Safety contact of a motor's power connector: it joins the protective earth before any phase is live and parts last. All stations are in mm from the face of the plastic insert that holds it, forward being towards the plug.

- Plug: takes a round contact 6 across.
- The phase contacts reach 12 forward. A plastic keying rib reaches 17 and must still meet first.
- Insert: a hole of 5.96, 5 deep, then a chamber 7.8 across behind it. The contact is pushed in from the rear.
- A retainer sleeve, 7.5 outside and 5 inside, bears on it from 6.6 behind the face.
- Lead: 4 mm² stranded copper, crimped on beforehand.
- It must carry fault current and keep a low contact resistance over hundreds of matings.
- 3,000 a year.

Length is the point of this part. Its tip stands 14.5 mm forward, so it meets the plug 2.5 mm before the phases and 2.5 mm after the keying rib.

Every surface is round about one axis, so it is turned complete from bar. C360 brass cuts fast and conducts well enough at this section, and 3 µm of silver keeps the contact resistance low, even when slightly tarnished. The tip tapers to half its diameter over 3 mm to find the socket.

The 6 mm shank presses into the insert with 0.04 mm of interference. A collar 7.5 mm across and 1.5 mm thick stops against the floor of the chamber, and the retainer's sleeve backs it with 0.1 mm of play. Behind it the crimp barrel is 4.3 mm across, so it fits inside the sleeve. Its 2.8 mm bore takes the strands and leaves a 0.75 mm wall. Free-cutting brass can crack when crimped, so that joint must be tested.

The part in build123d (millimetres):

```python
"""Earth pin."""

from functools import cache
from math import radians, tan
from build123d import *

DRILL_POINT = 140
POWER_PIN = dict(d=6, tip=12, collar=7.5, barrel=4.3, crimp=8, bore=2.8, way=5, r=10.2, first=45)  # for 4 mm2
EARTH_PIN = dict(POWER_PIN, tip=14.5)
PIN_COLLAR_T = 1.5
PIN_SEAT_L = 5


def half_section(*points):
    """The half section of a round piece, from (radius, z) or (radius, z, corner radius)."""
    with BuildSketch(Plane.XZ) as section:
        with BuildLine():
            Polyline(*[p[:2] for p in points], close=True)
        make_face()
        for r, z, *corner in points:
            if corner:
                fillet(section.vertices().sort_by_distance((r, z, 0))[0], corner[0])
    return section.sketch


def point_length(d):
    return d / 2 / tan(radians(DRILL_POINT / 2))


@cache
def blind_hole(d, depth):
    """A drilled hole from z = 0 down."""
    with BuildPart() as hole:
        revolve(half_section((0, 0), (d / 2, 0), (d / 2, -depth), (0, -depth - point_length(d))), Axis.Z)
    return hole.part


def facing(z, way=1):
    """A face at z that looks along +z or -z; x and y of places on it stay the piece's, if they are symmetric."""
    return Plane((0, 0, z), x_dir=(1, 0, 0), z_dir=(0, 0, way))


def pin_outline(pin):
    """A contact from its tip to the end of its crimp barrel; z = 0 is the insert's face."""
    r, collar, barrel, back = pin["d"] / 2, pin["collar"] / 2, pin["barrel"] / 2, PIN_SEAT_L + PIN_COLLAR_T
    return [(r / 2, -pin["tip"]), (r, r - pin["tip"]), (r, PIN_SEAT_L), (collar, PIN_SEAT_L), (collar, back), (barrel, back), (barrel, back + pin["crimp"])]


pin = EARTH_PIN

outline = pin_outline(pin)
with BuildPart() as contact:
    revolve(half_section((0, outline[0][1]), *outline, (0, outline[-1][1])), Axis.Z)
    with Locations(facing(outline[-1][1])):
        add(blind_hole(pin["bore"], pin["crimp"] - 0.5), mode=Mode.SUBTRACT)

result = contact.part
```
